Housing for the angle sensor on a car's throttle. Datum: the mounting pad and shaft axis; x along the screws, z up, mm.
- Pad: 20 mm recess, M4 threads at x −24 and 23. The housing must turn 5° each way before clamping. O-ring 21×1.5 seals on the pad.
- Rotor: hub 12 diameter, down to z −6; disc 20.4, its underside at z 3; below that a stop lug 1 high, 20° wide, out to radius 9.6; with the throttle shut its middle is 20° from +x, toward −y. Travel 85°, anticlockwise from above, plus 10° spare at each end.
- Spring round the hub: 15 outside, from z −4.5; a 0.6 tang points down at x 7.2, y −1.2.
- Track board 28.6×0.8, underside at z 8.3; lid 1.2 thick above, to be sealed.
- Three 1.5 mm blades, 3.5 apart, run from the board to a keyed, latched plug along +y.

100,000 a year; −40 to 120 °C, spray, vibration.

One moulding can do all of this, with the three terminals moulded in. PBT-GF30 takes up little water and holds its size when hot. Everything opens along the axis except the plug's socket, which needs one slide.

From below, a 19.8 mm spigot centres the housing in the recess. Inside, the steps follow the stack: a well of 8.2 mm radius for the spring, the floor at 3 mm for the rotor, a ledge for the board, and a trough round the lid for potting. A pocket 125 degrees wide in the floor stops the lug: 85 of travel, 20 spare and 20 for the lug itself.

Plastic creeps under a screw, so oval brass sleeves in the ears take the clamping. Their slots give the 5 degrees each way. The screw heads sit sunk in the ears. The O-ring's groove is 1.15 mm deep, which squeezes the 1.5 mm cord by 0.35 mm. A rib keys the plug, and a ramp on top catches its latch.

The part in FreeCAD (millimetres):

```python
"""Sensor housing."""

from math import asin, radians, sin, tan
import FreeCAD as App
import Part
from FreeCAD import Vector

DRAFT = 1
RECESS = 20
SHUT, TRAVEL = 5, 85
SENSOR_TURN, CUP_R, EAR_R, EAR_X, EAR_WALL = 25, 16.5, 7.5, 23.5, 1.4
SENSOR_SCREWS, SLEEVE, ADJUST = (-24, 23), (4.4, 6.2), 1.9  # unequal, so that it fits one way; the slots let it turn 5 degrees each way
SENSOR_FOOT, SENSOR_FLOOR, SENSOR_FLANGE, SENSOR_TOP, SENSOR_RING, RING_GROOVE = -6, 3, 6, 11.5, 21, (2.1, 1.15)
ROTOR_HUB = 12
ROTOR_PLAY = 0.25
ROTOR_TURN = SHUT - SENSOR_TURN
WELL_R = 8.2
WELL_Z = -4.5
LUG_R = 9.6
LUG_ARC = 20
LUG_H = 1
OVERTRAVEL = 10
ROTOR_WIRE = 0.6
ROTOR_BEND = 1.2
BOARD_R = 14.3
BOARD_Z = 8.3
LEDGE_R = 13.3
TROUGH = (15.4, 10)
TERMINAL_T = 0.61
TERMINAL_R = 0.6
TERMINAL_X = (-3.5, 0, 3.5)
TAIL_Y = 11.8
TERMINAL_PATH = [(TAIL_Y, 9.9), (TAIL_Y, SENSOR_FLANGE), (26, SENSOR_FLANGE)]  # (y, z)
TERMINAL_PLAN = [(-0.5, 11), (0.5, 11), (0.5, 14), (0.75, 14), (0.75, 26, 0.5), (-0.75, 26, 0.5), (-0.75, 14), (-0.5, 14)]  # 1.5 mm blade
PLUG, PLUG_END, PLUG_WALL, SOCKET_DEPTH = (18, 10.6), 36, 1.6, 20

O, X, Y, Z = Vector(0, 0, 0), Vector(1, 0, 0), Vector(0, 1, 0), Vector(0, 0, 1)


def outline(corners, origin=O, u=X, v=Y):
    """A polygon of (x, y) or, where a corner is rounded, (x, y, radius)."""
    points = [origin + u * c[0] + v * c[1] for c in corners]
    count = len(points)
    bends = []
    for i, corner in enumerate(corners):
        p = points[i]
        if len(corner) == 2:
            bends.append([p])
            continue
        radius = corner[2]
        back = (points[i - 1] - p).normalize()
        ahead = (points[(i + 1) % count] - p).normalize()
        half_angle = back.getAngle(ahead) / 2
        reach = radius / tan(half_angle)
        inward = (back + ahead).normalize()
        bends.append([p + back * reach, p + inward * (radius / sin(half_angle) - radius), p + ahead * reach])
    edges = []
    for i, bend in enumerate(bends):
        if len(bend) == 3:
            edges.append(Part.Arc(*bend).toShape())
        edges.append(Part.LineSegment(bend[-1], bends[(i + 1) % count][0]).toShape())
    return Part.Wire(edges)


def oblong(width, height, radius):
    x, y = width / 2, height / 2
    return [(-x, -y, radius), (x, -y, radius), (x, y, radius), (-x, y, radius)]


def diamond(inset=0):
    """The corners of the sensor's flange."""
    slope, r = (CUP_R - EAR_R) / EAR_X, CUP_R - inset
    tip, side = r / slope, r / (1 - slope**2) ** 0.5
    return [(tip, 0, EAR_R - inset), (0, side, r), (-tip, 0, EAR_R - inset), (0, -side, r)]


def ear_well(inset=0):
    """The corners of the recess in an ear."""
    tip, x = diamond(EAR_WALL + inset)[0], CUP_R + 0.5 + inset
    half = (tip[0] - x) * tan(asin((CUP_R - EAR_R) / EAR_X))
    return [(x, -half, 1 - inset), tip, (x, half, 1 - inset)]


def plug_socket():
    width, height = (size - 2 * PLUG_WALL for size in PLUG)
    mouth = Vector(0, PLUG_END, SENSOR_FLANGE)
    bottom = Vector(0, PLUG_END - SOCKET_DEPTH, SENSOR_FLANGE)
    d = SOCKET_DEPTH * slant
    socket = Part.makeLoft([
        outline(oblong(width, height, 3), mouth, X, Z),
        outline(oblong(width - 2 * d, height - 2 * d, 3 - d), bottom, X, Z),
    ], True, True)
    socket = socket.makeFillet(0.5, [e for e in socket.Edges if e.CenterOfMass.y < bottom.y + 0.01])
    rib = Part.makeLoft([
        outline([(1, 2), (2.8, 2), (2.8, height), (1, height)], bottom, X, Z),
        outline([(1 + d, 2 + d), (2.8 - d, 2 + d), (2.8 - d, height - d), (1 + d, height - d)], mouth, X, Z),
    ], True, True)
    return socket.cut(rib)  # a rib keys the plug


def make_terminal():
    (tail, top), _, (end, middle) = TERMINAL_PATH
    t = TERMINAL_T / 2
    section = outline([
        (tail - t, top), (tail + t, top), (tail + t, middle + t, TERMINAL_R),
        (end, middle + t), (end, middle - t), (tail - t, middle - t, TERMINAL_R + TERMINAL_T),
    ], Vector(-1, 0, 0), Y, Z)
    plan = Part.Face(outline(TERMINAL_PLAN)).extrude(Vector(0, 0, SENSOR_TOP))
    return Part.Face(section).extrude(Vector(2, 0, 0)).common(plan)


hub, (trough_r, trough_z) = ROTOR_HUB / 2 + ROTOR_PLAY, TROUGH
slant = tan(radians(DRAFT))

housing = Part.makeLoft([
    outline(diamond(), Vector(0, 0, SENSOR_FLANGE)),
    outline(diamond(SENSOR_FLANGE * slant)),
], True, True)

# cup and spigot
spigot_r = (RECESS - 0.2) / 2
cup = Part.Face(outline([
    (0, SENSOR_FOOT), (spigot_r + SENSOR_FOOT * slant, SENSOR_FOOT), (spigot_r, 0), (spigot_r, SENSOR_FLANGE),
    (CUP_R, SENSOR_FLANGE), (CUP_R - (SENSOR_TOP - SENSOR_FLANGE) * slant, SENSOR_TOP), (0, SENSOR_TOP),
], O, X, Z)).revolve(O, Z, 360)
plug = Part.Face(
    outline(oblong(*PLUG, 4.5), Vector(0, PLUG_END, SENSOR_FLANGE), X, Z)
).extrude(Vector(0, -SOCKET_DEPTH - 4, 0))
# a ramp and a square face for the plug's latch
catch = Part.Face(outline([
    (PLUG_END - 10, SENSOR_TOP - 0.5), (PLUG_END - 10, SENSOR_TOP + 1.3),
    (PLUG_END - 8.5, SENSOR_TOP + 1.3), (PLUG_END - 5, SENSOR_TOP - 0.5),
], Vector(-1.5, 0, 0), Y, Z)).extrude(Vector(3, 0, 0))
housing = housing.fuse(cup).fuse(plug).fuse(catch).cut(plug_socket())

cavity = outline([
    (0, SENSOR_FOOT), (hub + 0.03, SENSOR_FOOT), (hub, WELL_Z), (WELL_R, WELL_Z, 0.3),
    (WELL_R + 0.1, SENSOR_FLOOR), (LEDGE_R - 0.1, SENSOR_FLOOR, 0.8),
    (LEDGE_R, BOARD_Z), (BOARD_R + 0.15, BOARD_Z), (BOARD_R + 0.18, trough_z),
    (trough_r, trough_z), (trough_r, SENSOR_TOP), (0, SENSOR_TOP),
], O, X, Z)
housing = housing.cut(Part.Face(cavity).revolve(O, Z, 360))

# the rotor's stops
start, sweep = ROTOR_TURN - OVERTRAVEL - LUG_ARC / 2, TRAVEL + 2 * OVERTRAVEL + LUG_ARC
stops = Part.makeCylinder(
    LUG_R + 0.4, LUG_H + 0.2, Vector(0, 0, SENSOR_FLOOR - LUG_H - 0.2), Z, sweep
).rotated(O, Z, start)
# for the spring's tang
tang = Part.makeBox(
    WELL_R - 0.4, ROTOR_WIRE + 0.4, -SENSOR_FOOT,
    Vector(0, -ROTOR_BEND - 0.2 - (ROTOR_WIRE + 0.4) / 2, WELL_Z + SENSOR_FOOT),
)
housing = housing.cut(stops).cut(tang)

# the block that holds the terminals' tails
near, far = TAIL_Y - 1.2, BOARD_R - 0.3
inset = (BOARD_Z - SENSOR_FLOOR) * slant
block = Part.makeLoft([
    outline(oblong(11, far - near, 0.5), Vector(0, (near + far) / 2, SENSOR_FLOOR)),
    outline(oblong(11 - 2 * inset, far - near - 2 * inset, 0.5 - inset), Vector(0, (near + far) / 2, BOARD_Z)),
], True, True)
groove = Part.makeCylinder((SENSOR_RING - 0.1) / 2 + RING_GROOVE[0], RING_GROOVE[1]).cut(
    Part.makeCylinder((SENSOR_RING - 0.1) / 2, RING_GROOVE[1])
)
housing = housing.fuse(block).cut(groove)

# the screws' heads lie sunk in the ears
well = Part.makeLoft([
    outline(ear_well(), Vector(0, 0, SENSOR_FLANGE)),
    outline(ear_well((SENSOR_FLANGE - SENSOR_FLOOR) * slant), Vector(0, 0, SENSOR_FLOOR)),
], True, True)
housing = housing.cut(well).cut(well.rotated(O, Z, 180))
r = SLEEVE[1] / 2
for x in SENSOR_SCREWS:
    slot = Part.Wire([
        Part.Arc(Vector(x + r, ADJUST, 0), Vector(x, ADJUST + r, 0), Vector(x - r, ADJUST, 0)).toShape(),
        Part.LineSegment(Vector(x - r, ADJUST, 0), Vector(x - r, -ADJUST, 0)).toShape(),
        Part.Arc(Vector(x - r, -ADJUST, 0), Vector(x, -ADJUST - r, 0), Vector(x + r, -ADJUST, 0)).toShape(),
        Part.LineSegment(Vector(x + r, -ADJUST, 0), Vector(x + r, ADJUST, 0)).toShape(),
    ])
    housing = housing.cut(Part.Face(slot).extrude(Vector(0, 0, SENSOR_FLOOR)))

terminal = make_terminal()
for x in TERMINAL_X:
    housing = housing.cut(terminal.translated(Vector(x, 0, 0)))

result = housing.removeSplitter()
Part.show(result)
```
